Close a drone's main board in against rain from below, and cool its 8 W processor. Wet air from a small blower passes underneath.

Origin: the hull floor's underside, at the processor's centre; depths go down, Y aft.
- Board: 60 × 90 mm, centre Y −12, lower face at 3.4; parts reach 5.9.
- Processor: 19 × 19 mm, face at 4.8, with a 1 mm thermal pad to be squeezed to 0.8.
- Foam gasket against the floor: 3 mm, to be squeezed to 2.
- Screws, 2.2 mm: X ±37.5, Y −67, −19 and 31.
- Blower, 35 mm square, centre Y −49.5, on M2 screws at X ±14, Y −63.5.
- Two 7 mm grommets: X ±23.5, Y −61.
- Plugs on the underside, 6 × 20 mm: X ±28.5, Y −12.
- Coil, 46 mm across, at the origin: top at 18.1.
- Posts at Y −53, −35 and 15 leave 70 mm of width there.

30,000 a year.

One casting can be both lid and cooler, which saves a joint in the heat's path. Die-cast A380 gives thin fins, bosses and a closed tray in one shot, and paint protects it from the wet air.

The tray is 65 × 110 mm with a 1.5 mm wall, and its flange is 69 mm wide, so it passes the posts. Six screw bosses stand 2 mm above the flange and meet the floor. They set the gasket's squeeze, whatever the screws' torque.

A raised pad, 19 × 19 mm, ends 0.8 mm from the processor. Below it hang eleven fins, 60 mm long and 8.3 mm high, at 4.4 mm pitch. They stay between the plugs and 1.3 mm above the coil. Their sides have about 0.011 m²; at an assumed 30 W/m²K, 8 W warms them by about 24 K. They taper from 1.8 to 1.1 mm to leave the die.

The blower's M2 threads are blind, in bosses inside the tray, so no screw hole lets water through.

The model, in CadQuery:

```python
"""Heat sink. A finned tray that goes over the main board once its leads are plugged in, and shuts it in against the frame's floor.
Z runs up here: the floor's underside lies at z = 26, and the processor's centre at y = -3."""

import math
import cadquery as cq

FLOOR_Z = 26
CLEAR_D = 2.5
TRAY_SCREWS = [(37.5, -70), (37.5, -22), (37.5, 28)]
TRAY_HALF = 32.5
TRAY_Y = (-76, 34)
TRAY_Z = 17.5
TRAY_WALL = 1.5
GASKET_GAP = 2
FAN_TAP = 3.6  # blind M2 threads, so that no hole passes the tray's wall
FINS, FIN_PITCH, FIN_Y, FIN_Z = 11, 4.4, (-32, 28), 9.2
FAN_Y = -52.5
FAN_EAR = 14
GROMMET_AT, GROMMET_D = (23.5, -64), 7
PROCESSOR_AT, PROCESSOR_SIZE, PAD_T = (0, 12), (19, 19, 1.4), 1
MAIN_AT, MAIN_T = (0, -15, 24.2), 1.6


def tan(degrees):
    return math.tan(math.radians(degrees))


def both(points):
    """The points and their mirror images on the right side."""
    return [(side * x, y) for x, y in points for side in (1, -1)]


def pin(x, y, root, tip, d, draft):
    """An upright round, d across at its tip, that widens toward its root."""
    length = abs(root - tip)
    way = cq.Vector(0, 0, math.copysign(1, root - tip))
    return cq.Workplane(obj=cq.Solid.makeCone(d / 2, d / 2 + length * tan(draft), length, cq.Vector(x, y, tip), way))


def rounded(w, l, corner):
    return cq.Sketch().rect(w, l).vertices().fillet(corner)


def ruled(x, y, z, outline, end_z, end_outline):
    return (
        cq.Workplane("XY", origin=(x, y, z))
        .placeSketch(outline, end_outline.moved(cq.Location((0, 0, end_z - z))))
        .loft(ruled=True)
    )


def pad(x, y, root, tip, w, l, corner, draft):
    """An upright bar with round corners, w by l at its tip, that widens toward its root."""
    grow = abs(root - tip) * tan(draft)
    return ruled(x, y, tip, rounded(w, l, corner), root, rounded(w + 2 * grow, l + 2 * grow, corner + grow))


def blind_thread(x, y, mouth, depth, size=2, pitch=0.4, spare=2):
    """Drilled so many spare pitches deeper than it is tapped."""
    r, core, end = size / 2, (size - pitch) / 2, depth + spare * pitch
    return (
        cq.Workplane("XZ", origin=(x, y, mouth))
        .polyline([(0, -0.5), (r, -0.5), (r, depth), (core, depth), (core, end), (0, end + core * tan(31))])
        .close()
        .revolve(360, (0, 0, 0), (0, 1, 0))
    )


def tray_block(z, grow, end_z, end_grow):
    def outline(g):
        return rounded(2 * (TRAY_HALF + g), TRAY_Y[1] - TRAY_Y[0] + 2 * g, 5 + g)

    return ruled(0, sum(TRAY_Y) / 2, z, outline(grow), end_z, outline(end_grow))


fan_screws = [(x, FAN_Y - FAN_EAR) for x in (-FAN_EAR, FAN_EAR)]

cast = False

rim, floor, board = FLOOR_Z - GASKET_GAP, TRAY_Z + TRAY_WALL, MAIN_AT[2] - MAIN_T

tray = tray_block(TRAY_Z, -0.2, rim - TRAY_WALL, 0).union(tray_block(rim - TRAY_WALL, 1.9, rim, 2))
for x, y in both(TRAY_SCREWS):
    tray = tray.union(pad(x - math.copysign(1.2, x), y, rim, rim - TRAY_WALL, 7.8, 6.4, 2.6, 2))
    tray = tray.union(pin(x, y, rim - 0.5, FLOOR_Z, 5, 3))
tray = tray.cut(tray_block(floor, -TRAY_WALL - 0.3, rim + 0.1, -TRAY_WALL + 0.1))

for k in range(FINS):
    x = (k - (FINS - 1) / 2) * FIN_PITCH
    tray = tray.union(pad(x, sum(FIN_Y) / 2, TRAY_Z + 0.2, FIN_Z, 1.1, FIN_Y[1] - FIN_Y[0], 0.5, 2.5))
for x, y in fan_screws:
    tray = tray.union(pin(x, y, floor - 0.2, TRAY_Z + FAN_TAP + 2.2, 4.4, 4))
tray = tray.union(
    pad(PROCESSOR_AT[0], MAIN_AT[1] + PROCESSOR_AT[1], floor - 0.2, board - PROCESSOR_SIZE[2] - 0.8 * PAD_T, *PROCESSOR_SIZE[:2], 1.5, 10)
)

for x, y in both([GROMMET_AT]):
    tray = tray.cut(pin(x, y, TRAY_Z - 1, floor + 1, GROMMET_D - 0.1, 3))
if not cast:
    for x, y in fan_screws:
        tray = tray.cut(blind_thread(x, y, TRAY_Z, FAN_TAP))
    tray = tray.cut(
        cq.Workplane("XY", origin=(0, 0, rim - 3))
        .pushPoints(both(TRAY_SCREWS))
        .circle(CLEAR_D / 2)
        .extrude(FLOOR_Z + 1 - (rim - 3))
    )

result = tray
```
